This part closes the gap between a round pressure tube and its flat end cap, on an underwater robot's electronics housing. It must seal against both at 30 bar outside.

Datum: the tube's end face.
- Tube: 114.3 outside, bore 104 H8, opening to 105.8 over the first 3.4 mm.
- The cap seats 12 mm outside the datum. It has a centring step of 83.8 by 2 and six M3 screws, evenly spaced on 106.
- The electronics frame butts on this part 22 mm inside the tube, with four M3 screws on 92, at 5 degrees above and below the horizontal on each side. Its heat leaves through this part into the water.
- It pulls out for service, and must come free although the seals grip.
- Fresh and salt water. 40 a year.

Heat, pressure and salt water point to 6061-T6, turned from thick tube and anodised. A lip, 114 across and 12 thick, stands on the tube's end. A spigot of 103.85 reaches 22 mm into the bore.

The pressure pushes it home with 3 × π × 52² = 25 kN, about 20 MPa on the tube's end. Two radial grooves take 3.5 mm O-rings at 20% squeeze. A face groove 1.55 deep takes a 2 mm ring under the cap. The cap's threads lie outside that ring and are blind, so no screw makes a leak path.

The 84 bore centres the cap and leaves 7.2 mm of wall under the radial grooves. That has room for the frame's four M3 threads in the spigot's end, which also draw the frame tight against the metal, so that its heat can pass.

Two notches, 10 wide and 2 deep, under the lip let a lever start the flange out against the tube. The spigot's end is tapered to lead in.

The model, in build123d:

```python
"""Main flange. z = 0 is the face under the cap, and z points out of the tube; the tube's end face, the brief's datum, is at z = -12."""

import math
from collections import namedtuple
from build123d import *

PITCH = {2: 0.4, 2.5: 0.45, 3: 0.5, 4: 0.7, 5: 0.8, 6: 1, 10: 1, 14: 1, 24: 1.5}  # from M10 on, fine threads
TAP_DRILL = {2: 1.6, 2.5: 2.05, 3: 2.5, 4: 3.3, 5: 4.2, 10: 9}
DRILL_POINT = 118
Housing = namedtuple("Housing", "od tube_od bore seat mouth way relief pcd face_ring length front z")
MAIN = Housing(od=114, tube_od=114.3, bore=101.6, seat=104, mouth=0, way=84, relief=84, pcd=106, face_ring=92, length=270, front=-162, z=185)
LIP = 12
SPIGOT = 22
SPIGOT_PLAY = 0.15
BREAK = 0.5
PRY, PRY_R, PRY_LAND = (10, 2), 3.2, 1.5  # two notches in each flange's lip take a lever
LOCK_GROOVE = 2.2
LEAD_IN = (0.9, 3.4)  # 15 degrees, opening wider than the O-rings
GROOVE_W = 4.6
GROOVE_H = 2.8
GROOVES_Z = (-18, -26.5)
FACE_CORD, FACE_GROOVE_W, FACE_GROOVE_H = 2, 2.8, 1.55  # face seal
CAP_SCREW_ANGLES, CLIP_SCREW_ANGLES, CAP_THREAD = (30, 90, 150), (210, 270, 330), 8
TRAY_PCD, TRAY_ANGLES, TRAY_THREAD = 92, (5, 175, 185, 355), 7


def at(origin, z_dir=(0, 0, 1), x_dir=None):
    """A place whose z points along z_dir."""
    return Plane(origin, x_dir or ((0, 1, 0) if z_dir[0] else (1, 0, 0)), z_dir).location


def polar(radius, angle):
    return radius * math.cos(math.radians(angle)), radius * math.sin(math.radians(angle))


def section(*corners):
    """Half a section through (radius, z) corners, to be revolved about z."""
    return Face(Wire.make_polygon([(r, 0, z) for r, z in corners]))


def point_length(drill):
    return drill / 2 / math.tan(math.radians(DRILL_POINT / 2))


def drill_depth(size, thread):
    """A blind tapped hole is drilled three pitches past its thread."""
    return thread + 3 * PITCH[size]


def tapped(size, thread):
    """The room of a blind tapped hole that goes down from z = 0."""
    r, deep = TAP_DRILL[size] / 2, drill_depth(size, thread)
    return Solid.revolve(section((0, 0), (size / 2, 0), (size / 2, -thread), (r, -thread), (r, -deep), (0, -deep - point_length(2 * r))), 360, Axis.Z)


def spigot_end(housing):
    """z of a flange's inner end, from its sealing face."""
    return -LIP - housing.mouth - SPIGOT


def seals_z(housing):
    return [z - housing.mouth for z in GROOVES_Z]


def cap_holes(housing, angles=CAP_SCREW_ANGLES + CLIP_SCREW_ANGLES):
    return [polar(housing.pcd / 2, a) for a in angles]


def mouth_r(housing):
    """Radius of the tube's mouth; called only for a tube with a locking groove, which this one lacks."""
    return housing.seat / 2 + LEAD_IN[0]


def pry_notches(housing):
    with BuildSketch() as notches:
        with PolarLocations(housing.seat / 2 + PRY_LAND + PRY[0] / 2, 2):
            RectangleRounded(PRY[0], PRY[0], PRY_R)
    return notches.sketch


TRAY_HOLES = [polar(TRAY_PCD / 2, a) for a in TRAY_ANGLES]
housing = MAIN
tray_holes = TRAY_HOLES

r, spigot, way, relief, end = housing.od / 2, (housing.seat - SPIGOT_PLAY) / 2, housing.way / 2, housing.relief / 2, spigot_end(housing)
ring, collar, step = (housing.face_ring + FACE_CORD) / 2, spigot + LEAD_IN[0], -LIP - housing.mouth
neck = [(collar, -LIP), (collar, step + LEAD_IN[0])] if housing.mouth else []
taper = [(relief, way - relief - LIP), (way, -LIP)] if relief > way else []
grooves = [(z, GROOVE_W, housing.seat / 2 - GROOVE_H) for z in seals_z(housing)]
if housing.mouth:
    grooves.append((-LIP - housing.mouth / 2, LOCK_GROOVE, mouth_r(housing) - LOCK_GROOVE / 2))
with BuildPart() as part:
    revolve(section((way + BREAK, 0), (r - BREAK, 0), (r, -BREAK), (r, BREAK - LIP), (r - BREAK, -LIP), *neck, (spigot, step), (spigot, end + LEAD_IN[1]),
                    (spigot - LEAD_IN[0], end), (relief + BREAK, end), (relief, end + BREAK), *taper, (way, -BREAK)), Axis.Z)
    for z, width, root in grooves:
        with BuildSketch(Plane.XY.offset(z)):
            Circle(r)
            Circle(root, mode=Mode.SUBTRACT)
        extrude(amount=width / 2, both=True, mode=Mode.SUBTRACT)
    with BuildSketch():
        Circle(ring + FACE_GROOVE_W / 2)
        Circle(ring - FACE_GROOVE_W / 2, mode=Mode.SUBTRACT)
    extrude(amount=-FACE_GROOVE_H, mode=Mode.SUBTRACT)
    with BuildSketch(Plane.XY.offset(-LIP)):
        add(pry_notches(housing))
    extrude(amount=PRY[1], mode=Mode.SUBTRACT)
    with Locations(*cap_holes(housing)):
        add(tapped(3, CAP_THREAD), mode=Mode.SUBTRACT)
    for x, y in tray_holes:
        with Locations(at((x, y, end), (0, 0, -1))):
            add(tapped(3, TRAY_THREAD), mode=Mode.SUBTRACT)

result = part.part
```
